A plastic cross shaft in a flying toy car lies in two open half-round saddles, and each saddle needs a cap that keeps the shaft down while letting it turn through a quarter of a turn. Taking the shaft's axis as datum, the journal is 7 mm across and needs 0.3 mm of play, the saddle's flat top is level with the axis and begins 5.3 mm ahead of it, and a boss for a 1.4 mm tapping screw stands 6.8 mm behind it at the same level. From 1.7 mm inward of each saddle's middle the shaft is 8.3 mm thick, and the cap must stay clear of that shoulder. The lift is at most 1.2 N in flight, when one rotor pulls fully and the other idles, and about twice that if the tilt servo stalls on its end stop; 400,000 caps a year are fitted by hand from above.

With so little lift, one screw per cap is enough, which saves 400,000 screws a year. The cap is a half-ring of 3.65 mm inside radius, 1.2 mm thick and 3 mm wide, with a flat foot on each side. The front foot only rests on the saddle. The rear one runs back over the boss and has a 1.6 mm hole for the screw.

The weakest section is through that hole. There the lift gives 1.2 x 6.8 = 8.2 N mm on 0.34 mm³, or about 24 MPa. ABS takes that. As an arm 6.8 mm long, the cap also bends by about 1.2 x 6.8³ / (3 x 2,200 x 0.43) = 0.13 mm, so at full lift the play grows from 0.3 to about 0.43 mm; the shaft still turns, and stays deep in its saddle. A stalled servo doubles the bend, and the stress to nearly 50 MPa, about as much as ABS can bear, so that case is to be tested. It also injection moulds cleanly at this size.

Both feet lie in the plane of the shaft's axis, so the play is set by the mould and not by how hard the screw is driven. The cap is symmetrical across its width, so it fits either saddle. With the shaft centred, it ends 1.7 - 1.5 = 0.2 mm short of the shoulder. The screw's play in its hole can take 0.1 mm of that, so the cap must be held square while the screw is driven.

CAD program (build123d, mm):

```python
"""Tilt retainer. About the tilt axis."""

from build123d import *

TILT_X = 57.3
CLEAR = 1.6
JOURNAL_D = 7
SADDLE_W = 3
RETAINER_X = TILT_X + 6.8
RETAINER_T = 1.2
JOURNAL_PLAY = 0.3

r, screw = (JOURNAL_D + JOURNAL_PLAY) / 2, RETAINER_X - TILT_X
with BuildPart() as part:
    with BuildSketch(Plane.XZ):
        Circle(r + RETAINER_T)
        Polygon((-r - 1.6, 0), (screw + 2.1, 0), (screw + 2.1, RETAINER_T), (-r - 1.6, RETAINER_T), align=None)
        Circle(r, mode=Mode.SUBTRACT)
        Rectangle(30, 10, align=(Align.CENTER, Align.MAX), mode=Mode.SUBTRACT)
    extrude(amount=SADDLE_W / 2, both=True)
    with Locations((screw, 0)):
        Hole(CLEAR / 2)

result = part.part
```
